A small robot joint needs a motor shaft that lets an 11 mm tube pass through it without contact. It runs at 3,000 rpm and carries up to 0.5 Nm. Distances start at its rear end.

- 0 to 4.7: encoder hub, 15 mm bore, held by an M15 x 0.5 thread.
- 4.7 to 8.7: brake disc hub, 15 mm bore with one flat, which ends at 7.5; from there the bore is round.
- 8.7 to 13.7 and 24 to 29: ball bearings with 15 mm bores. The rear one goes on from the rear; the front one already sits in the housing.
- 14.7 to 22.7: rotor, 20 mm bore, bonded, put on from the rear.
- 29 to 39.6: gear input, 15 mm bore, with a flat from 33.9. It must run true within 0.02 mm.
- 39.6 to 43.6: nut, M15 x 0.5.

We build 400 joints of this kind a year.

At 0.5 Nm the torsion is only about 1.3 MPa in a 15 mm shaft bored to 12, so fits and room decide the shape. I turn it from 42CrMo4 and grind the seats.

The 12 mm bore leaves 0.5 mm round the tube and a 1.5 mm wall. Flats 0.6 mm deep drive the brake disc and the gear input, and leave 0.9 mm at their middle.

The bearing seats are 15.01 mm for a light press. The journals beside them are 14.99 mm, so hubs and gear input slide on yet stay centred. Shoulders of 17.4 mm stop both bearings.

The rotor slides over the rear shoulder to its 19.96 mm seat and stops at a 22 mm collar, 0.8 mm wide. Each end has a fine thread, and the shaft stops at 43.1 mm, just inside the nut.

The model, in build123d:

```python
"""Motor shaft 53. Its rear end lies at z = 12, and +z points toward the nut."""

import math
from types import SimpleNamespace as Sizes
from build123d import *

SPEED = 180
RATIO = 100
EFFICIENCY = 0.8
PILOT = 1  # depth of the recess that centres a servo's rear or its output flange
SLIP = 0.04  # play of a pilot or a bonded seat, on the diameter
CLOSE = 0.01  # play of the gauged H6/h6 pilots that centre a strain wave gear and its motor shaft, and of a hub on a ground journal
TIGHT = 0.01
SEAM = 0.5  # running gap in front of each servo
LEAD = 0.3  # lead-in chamfer
FLAT = 0.6  # driving flats on a motor shaft
DRAW = 0.02  # the thrust disc springs so far on the roller bearing's inner ring, until its screws seat it on the flange
INNER_SHIM = 0.2  # between that ring and the flange's shoulder; it is chosen to the measured stack, and so sets the draw
HEAD_ROOM = 0.3  # a sunk head lies this far under the face


def spaced(count, first=0):
    return [first + k * 360 / count for k in range(count)]


PAIRED = [a + b for a in spaced(4) for b in (30, 60)]  # eight holes that leave the way free for a bracket's wall


def bolts(m, length, r, angles, grip=None):
    """A circle of socket screws; grip is the length of thread that they engage."""
    return Sizes(m=m, length=length, r=r, angles=angles, grip=grip)


FLOOR, SPIGOT = 4, 2.5  # floor of the rear housing, and how far it enters the motor housing
BALL_WIDTH = 5
ROTOR_STOP, PARTITION = 0.8, 0.8  # collar on the shaft; wall between the front ball bearing and the input seal
SEAL_WIDTH = 3
CORD_SEAT = 0.8
DISC_STEP, PIN_SUNK, PIN_ROOM = 2, 0.1, 0.6  # the thrust disc enters the roller bearing so far; room behind and before the flexspline's pins
NUT_THREAD = 4
BRAKE_WIDTH = 9
HEAD_BOARD = 1
BOARD = 1.6
HEAD_POST = 6
BOARD_POST = 4
HUB_PILOT = 4.75
SHAFT_END = 1.3
TUBE_END = -8
POSTS = spaced(3)
TUBE_STOP = 1


def connector(name, amps, ways, pitch, long, wide, high, mated, rows=2):
    """A plug and socket: amperes a pin, pins a row, the socket's body, and the height with the plug in."""
    return Sizes(name=name, amps=amps, ways=ways, rows=rows, pitch=pitch, long=long, wide=wide, high=high, mated=mated, wall=min(0.6, wide / 5), floor=min(1.5, high / 3.5))


BIG = Sizes(name="large", shaft=17, ball=26, bearing="6803", hub=20, tube=13, journal=12, steady=18, steady_name="6701", head=60, post=25, code=42, track=14.5, board=66,
            lead_hole=8.5, lead_d=1.7, notch=13, notch_r=28.5, bus_r=23, motor_r=19, legs=POSTS,
            bus=connector("Micro-Fit 3.0", 8.5, 6, 3, 21.7, 7.4, 9.9, 17.6), motor=connector("Micro-Fit 3.0", 8.5, 5, 3, 18.7, 7.4, 9.9, 17.6))
LITTLE = Sizes(name="small", shaft=15, ball=24, bearing="6802", hub=18, tube=11, journal=10, steady=15, steady_name="6700", head=39, post=17, code=29, track=9, board=40.5,
               lead_hole=5.6, lead_d=1.1, notch=8, notch_r=15.5, bus_r=14.5, motor_r=10, legs=POSTS[1:],  # no leg of the anchor where the harness comes in
               bus=connector("JST PHD", 3, 6, 2, 13.9, 5, 6.5, 8.8), motor=connector("JST PHD", 3, 5, 2, 11.9, 5, 6.5, 8.8))


def servo(**sizes):
    """A servo's sizes, with the levels along its axis worked out: z = 0 at the wall behind it, z = length at the bracket that it turns."""
    s = Sizes(**sizes)
    s.r = s.od / 2
    s.split = s.floor - SPIGOT
    s.stack0 = s.floor + s.motor.head + 0.5
    s.stack1 = s.stack0 + s.motor.stack
    s.shield = s.stack1 + s.motor.head + 0.5
    s.ball1 = s.stack1 + ROTOR_STOP + 0.5
    s.seal0 = s.ball1 + BALL_WIDTH + PARTITION
    s.spline0 = s.seal0 + SEAL_WIDTH + CORD_SEAT
    s.spline1 = s.spline0 + s.gear.width
    s.boss = s.spline1 + s.gear.cup
    s.roller1 = s.roller0 + s.roller.width
    s.cap0 = s.roller1 - s.pocket
    s.front, s.face = s.length - SEAM, s.length + PILOT
    s.ball0 = s.floor + 2 - BALL_WIDTH
    s.flange0, s.shoulder = s.roller0 + DISC_STEP + DRAW, s.roller1 + INNER_SHIM
    s.heel = min(s.roller.pitch - 1, s.flange - 2)  # the inner shim's outside: it bears on the inner ring alone
    s.brake_notch = s.lead - s.kit.lead_d - 0.6
    s.brake0 = s.floor - FLOOR - BRAKE_WIDTH
    s.head0 = s.brake0 - HEAD_POST - HEAD_BOARD
    s.board0 = s.head0 - BOARD_POST - BOARD
    s.shaft0, s.shaft1 = s.brake0 + SHAFT_END, s.spline1 + NUT_THREAD - 0.5
    s.journal0, s.journal1 = s.brake0 + HUB_PILOT, s.spline1 - 1
    s.tube0, s.tube1 = s.brake0 + TUBE_END, s.face - TUBE_STOP
    s.gear_seat = s.spline0 - s.gear_bolts.grip + s.gear_bolts.length
    s.rear_seat = s.rear_bolts.m + HEAD_ROOM - s.wall
    s.rear_bolts.grip = s.rear_seat + s.rear_bolts.length - s.split
    s.boss_wall = round(0.084 * s.gear.pd, 1)
    s.cup_seat = s.boss - s.boss_wall - s.washer
    s.cup_bolts.grip = s.cup_seat + s.cup_bolts.length - s.roller0 - DISC_STEP
    s.pin0 = s.boss - s.boss_wall + PIN_SUNK
    s.pin_hole = s.pin0 + s.pins.length + PIN_ROOM - s.flange0
    s.out_seat = s.face - s.out_bolts.grip + s.out_bolts.length
    s.rated = min(round(s.motor.nm * RATIO * EFFICIENCY), s.gear.mean)
    s.peak = min(round(s.motor.peak * RATIO * EFFICIENCY), s.gear.peak)
    per_amp = s.motor.nm / (math.sqrt(2) * s.motor.amps)  # N m for an ampere of a phase's crest
    s.crest = round(s.peak / (RATIO * EFFICIENCY) / per_amp, 1)  # amperes at the axis's peak torque
    s.emf = round(math.sqrt(3) * per_amp / 1.5 * math.radians(SPEED * RATIO), 1)  # crest volts between two leads at top speed
    return s


LARGE = servo(
    od=88, length=108, wall=10, foot=56.5, fins=(24.5, 19), band=(68, 72.5),
    kit=BIG, floor=11.7, room=72, lead=30, roller0=90.5, pocket=2.5, gap=0.05, shim=0.2, flange=57, seal=(64, 3.5), oring=67, washer=2, dowel=3, dowel_at=90, window=28, opening=72, passage=22,
    motor=Sizes(od=75, air=50, bore=38, stack=30, head=3.5, coil=68.5, slots=18, poles=20, nm=1.35, peak=3.9, amps=9, ohms=0.18, grams=(410, 90, 155)),
    brake=Sizes(od=69, nm=1.7, grams=(220, 20)),
    gear=Sizes(size=25, od=85, width=10, cup=21.8, pd=63.5, boss=40, bore=20, nm=67, mean=108, peak=157, grams=(210, 84, 126)),
    roller=Sizes(bore=40, od=65, width=10, pitch=52, d=3.8, kn=10.6, kind="split outer ring", grams=(92.7, 67.3)),
    gear_bolts=bolts(4, 50, 37.5, spaced(12), 6.4), cup_bolts=bolts(4, 16, 15, spaced(8)), pins=Sizes(d=4, length=16, r=15, angles=spaced(4, 22.5)),
    rear_bolts=bolts(4, 25, 40.5, PAIRED), out_bolts=bolts(5, 10, 24, PAIRED, 5))
MEDIUM = servo(
    od=63, length=86, wall=8, foot=37.5, fins=(28.5, 12), band=(55.5, 59),
    kit=LITTLE, floor=13.7, room=51, lead=22, roller0=72, pocket=1.5, gap=0.2, shim=0, flange=40, seal=(46, 3), oring=47, washer=1.5, dowel=2.5, dowel_at=90, window=26, opening=49, passage=20,
    motor=Sizes(od=51, air=33, bore=25, stack=15, head=2.5, coil=47.5, slots=12, poles=14, nm=0.5, peak=1.3, amps=4.2, ohms=0.9, grams=(145, 35, 41)),
    brake=Sizes(od=49, nm=0.55, grams=(105, 10)),
    gear=Sizes(size=17, od=60, width=6.5, cup=21.4, pd=43.2, boss=27.2, bore=11, nm=24, mean=39, peak=54, grams=(75, 30, 45)),
    roller=Sizes(bore=32, od=60, width=8, pitch=42.5, d=4, kn=7.5, kind="drilled outer ring", grams=(72, 44)),  # it bears a tilt of 159 N m
    gear_bolts=bolts(3, 45, 27, spaced(12), 5.5), cup_bolts=bolts(3, 12, 9.5, spaced(6)), pins=Sizes(d=3, length=12, r=10.5, angles=spaced(3, 30)),
    rear_bolts=bolts(3, 25, 28.5, [side * a for side in (1, -1) for a in (40, 70, 110, 150)]), out_bolts=bolts(4, 8, 16, spaced(6, 30), 4))
SMALL = servo(
    od=53, length=82.5, wall=7, foot=34.5, fins=(28.5, 11), band=(53.5, 57),
    kit=LITTLE, floor=23.7, room=41.5, lead=17, roller0=71.5, pocket=1.5, gap=0.05, shim=0.2, flange=32, seal=(36, 2.5), oring=37.5, washer=1.5, dowel=2.5, dowel_at=120, window=16, opening=39,
    motor=Sizes(od=41, air=27, bore=20, stack=8, head=2.5, coil=38.4, slots=12, poles=14, nm=0.2, peak=0.5, amps=2.7, ohms=0.92, grams=(51, 21, 16)),
    brake=Sizes(od=39, nm=0.25, grams=(62, 6)),
    gear=Sizes(size=14, od=50, width=6, cup=18.5, pd=35.6, boss=23, bore=11, nm=7.8, mean=11, peak=28, grams=(45, 18, 27)),
    roller=Sizes(bore=25, od=36, width=5, pitch=30.5, d=2, kn=2.4, kind="super slim", grams=(11, 9)),
    gear_bolts=bolts(3, 40, 22, spaced(6), 6.5), cup_bolts=bolts(3, 12, 8.5, spaced(6)), pins=Sizes(d=2.5, length=10, r=9, angles=spaced(3, 30)),
    rear_bolts=bolts(3, 35, 23.5, spaced(6, 30)), out_bolts=bolts(3, 8, 13.2, PAIRED, 4))
LARGE.foot_bolts, MEDIUM.foot_bolts, SMALL.foot_bolts = LARGE.out_bolts, bolts(4, 12, 22, PAIRED, 6.8), SMALL.out_bolts
LARGE.hollow, MEDIUM.hollow, HOLLOW_ROOT = 62, 44, 4  # under its cap an output bracket's cheeks are solid, up to a hollow round the screws with a fillet at its floor


def half_section(*corners):
    """A half section in XZ. A corner is (r, z), (r, z, chamfer) or (r, z, -fillet radius)."""
    with BuildSketch(Plane.XZ) as sketch:
        with BuildLine():
            Polyline(*[c[:2] for c in corners], close=True)
        make_face()
        for r, z, size in (c for c in corners if len(c) > 2):
            corner = sketch.vertices().sort_by_distance((r, z, 0))[0]
            chamfer(corner, size) if size > 0 else fillet(corner, -size)
    return sketch.sketch


def shaft_flats(s):
    """From and to, of the flats for the brake disc and the wave generator."""
    return (s.shaft0, s.ball0 - 1), (s.spline0, s.shaft1)


s = SMALL

k = s.kit
bore, screw, slip, seat, heel, rotor = k.tube / 2 + 0.5, (k.shaft - SLIP) / 2, (k.shaft - CLOSE) / 2, (k.shaft + TIGHT) / 2, k.shaft / 2 + 1.2, (s.motor.bore - SLIP) / 2
back, collar, front = s.ball0 + BALL_WIDTH, s.stack1 + ROTOR_STOP, s.ball1 + BALL_WIDTH
with BuildPart() as part:
    revolve(half_section(
        (bore, s.shaft0), (screw, s.shaft0, LEAD), (screw, s.journal0), (slip, s.journal0 + LEAD), (slip, s.ball0 - 0.5), (seat, s.ball0), (seat, back), (heel, back), (heel, s.stack0),
        (rotor, s.stack0, LEAD), (rotor, s.stack1), (rotor + 1, s.stack1), (rotor + 1, collar), (heel, collar), (heel, s.ball1), (seat, s.ball1), (seat, front), (slip, front + 0.5),
        (slip, s.journal1 - LEAD), (screw, s.journal1), (screw, s.shaft1, LEAD), (bore, s.shaft1)), axis=Axis.Z)
    for z0, z1 in shaft_flats(s):
        with Locations((k.shaft / 2 - FLAT, 0, z0)):
            Box(2, k.shaft, z1 - z0, align=(Align.MIN, Align.CENTER, Align.MIN), mode=Mode.SUBTRACT)

result = part.part
```
